Inside a dial indicator's turning bezel lies a loose scale ring of 2 g. Something must press it forward against the bezel's shoulder, all round, so that it neither rattles nor tips, while the bezel still turns easily by hand. Design that part.

It works in a ring-shaped space. The rear wall is the fixed aluminium case, a flat face from 49.5 to 53.6 mm in diameter. The front wall is the scale ring's back, 2.3 mm ahead of it. Inside, a brass plate 49.45 mm across stands 0.6 mm out of the case. Outside, the bezel's bore narrows to 53.2 mm. The scale ring turns with the bezel and the case doesn't, so there is rubbing at one face or the other.

About 0.5 to 1 N in total is right. Dry, 10 to 40 °C, never replaced in normal life. 20,000 a year.

Half a newton spread round a 50 mm circle calls for a very soft spring that takes almost no room. A waved ring of phosphor bronze does it: springy, rustproof and kind to aluminium when it rubs.

The ring is 0.4 mm thick, 52.8 mm outside and 49.8 mm inside. That leaves about 0.2 mm to the bezel and to the plate, and the plate's rim centres it.

It is blanked flat and then bent along two parallel lines, with inner radii of 1 mm, sharp enough for the bends to hold. The ring crosses the raised line at two places and its far edge stands as high, so the scale ring rests on three points and can't rock. A 1.5 mm gap opens the ring and lets it lengthen as it flattens.

It is shown at its fitted height of 2.3 mm and formed 0.4 mm higher, to 2.7 mm when free. The force should be about 0.7 N, to be measured on samples.

CAD program (OpenSCAD, mm):

```openscad
// Wave washer. An open ring, sharply crimped to three crests; it holds the scale ring on the bezel's shoulder with 0.7 N.

$fn = 96;

CASE_FRONT = 8.4;
RING_Z = 10.7;
WAVE_OD = 52.8;
WAVE_ID = 49.8;
WAVE_T = 0.4;
WAVE_GAP = 1.5;
WAVE_BEND_R = 1;
WAVE_RISE = RING_Z - CASE_FRONT - WAVE_T;

r = WAVE_OD / 2;
// The outer points lie beyond the rim, so that the ring alone trims the wave.
under = [[-3 * r / 2, -WAVE_RISE], [-r / 2, WAVE_RISE], [r / 2, 0], [3 * r / 2, 2 * WAVE_RISE]];
over = [for (p = under) p + [0, WAVE_T]];

function unit(v) = v / norm(v);

// The arc that rounds corner b on the way from a to c.
function bend(a, b, c, radius) =
    let (
        u = unit(a - b),
        v = unit(c - b),
        half = acos(u * v) / 2,
        centre = b + unit(u + v) * radius / sin(half),
        from = b + u * radius / tan(half) - centre,
        to = b + v * radius / tan(half) - centre,
        start = atan2(from[1], from[0]),
        sweep = atan2(to[1], to[0]) - start,
        steps = ceil(abs(sweep) * $fn / 360)
    )
    [for (i = [0:steps]) centre + radius * [cos(start + sweep * i / steps), sin(start + sweep * i / steps)]];

module wave() {
    rotate([90, 0, 0])
        linear_extrude(2 * WAVE_OD, center = true)
            polygon(concat(
                [under[0]],
                bend(under[0], under[1], under[2], WAVE_BEND_R),
                bend(under[1], under[2], under[3], WAVE_BEND_R + WAVE_T),
                [under[3], over[3]],
                bend(over[3], over[2], over[1], WAVE_BEND_R),
                bend(over[2], over[1], over[0], WAVE_BEND_R + WAVE_T),
                [over[0]]
            ));
}

module open_ring() {
    difference() {
        circle(d = WAVE_OD, $fn = 360);
        circle(d = WAVE_ID, $fn = 360);
        translate([-r, 0])
            square([r, WAVE_GAP], center = true);
    }
}

intersection() {
    wave();
    linear_extrude(WAVE_OD, center = true)
        open_ring();
}
```
